The code disc turns with an encoder's shaft and chops a light beam into 1,024 pulses a turn, plus one index pulse, at up to 5,000 rpm.

Measure heights from the shoulder it rests on. That shoulder is brass, 17.2 across, with an 11 mm tail rising through the disc. The disc must be centred more finely than the tail can do it. A fixed mask lies 0.2 below the shoulder's level. A fixed cap has its ceiling 1.3 above and is 28.7 across inside.

The mask reads these radii: line fields at 10.75 to 11.35 and 11.85 to 12.45, an index track at 12.95 to 13.35, and a steady reference at 9.85 to 10.25. Only one angle in the turn may light the index fully. Light strays up to 3° from the axis. Temperature runs from −10 to 70 °C. Quantity: 50,000 a year.

At these radii a clear line is only about 0.036 wide. Photoresist and a metal film on glass can draw that, and glass stays flat over a 0.2 gap. The film is on the underside, facing the mask, so the light doesn't spread through the glass between them.

The sheet is 0.7 thick, which leaves 0.6 to the cap. The outside, 27.6, lies 0.45 beyond the index track and about 0.55 inside the cap.

The 11.4 bore leaves 0.2 a side round the tail. The disc is centred by its lines under a microscope and bonded to the shoulder over a ring 2.9 wide. The bond is elastic, as brass grows more than glass.

The lines run from 10.65 to 12.55, 0.1 past the mask's fields each way. Five index slits stand at −11, −9, −3, 7 and 11 pitches. All their spacings differ, so away from the index at most one lines up. A plain clear band feeds the reference.

The model, in build123d:

```python
"""Code disc."""

from math import cos, radians, sin
from build123d import *

TAIL_D = 11
LINES = 1024
OPTIC_R, FIELD_H, INDEX_H, GUARD = 11.6, 0.6, 0.4, 0.5  # the four tracks that the mask reads lie a guard band apart
OUTER_FIELD = (OPTIC_R + GUARD / 2, OPTIC_R + GUARD / 2 + FIELD_H)
INDEX_TRACK = (OUTER_FIELD[1] + GUARD, OUTER_FIELD[1] + GUARD + INDEX_H)
INNER_FIELD, REFERENCE_TRACK = ((2 * OPTIC_R - b, 2 * OPTIC_R - a) for a, b in (OUTER_FIELD, INDEX_TRACK))
TRACK = (INNER_FIELD[0] - 0.1, OUTER_FIELD[1] + 0.1)
DISC_D = 27.6
DISC_BORE = TAIL_D + 0.4
DISC_T = 0.7
FILM = 0.01  # the metal film round the clear lines, twenty times its true thickness
UP = (Align.CENTER, Align.CENTER, Align.MIN)


def polar(r, angle):
    return r * cos(radians(angle)), r * sin(radians(angle))


def window(radii, pitches, width=0.5):
    """Corners of a clear line in the film; its place and width are in line pitches."""
    a, b = ((pitches + side * width / 2) * 360 / LINES for side in (-1, 1))
    return [polar(radii[0], a), polar(radii[1], a), polar(radii[1], b), polar(radii[0], b)]


INDEX_WINDOWS = [window(INDEX_TRACK, n, 1) for n in (-11, -9, -3, 7, 11)]
DISC_WINDOWS = [window(TRACK, n) for n in range(LINES)] + INDEX_WINDOWS

with BuildPart() as disc:
    Cylinder(DISC_D / 2, DISC_T, align=UP)
    Hole(DISC_BORE / 2)
    with BuildSketch():  # clear band for the index's reference diode
        Circle(REFERENCE_TRACK[1])
        Circle(REFERENCE_TRACK[0], mode=Mode.SUBTRACT)
    extrude(amount=FILM, mode=Mode.SUBTRACT)
    extrude([Face(Wire.make_polygon(w)) for w in DISC_WINDOWS], FILM, mode=Mode.SUBTRACT, clean=False)

result = disc.part
```
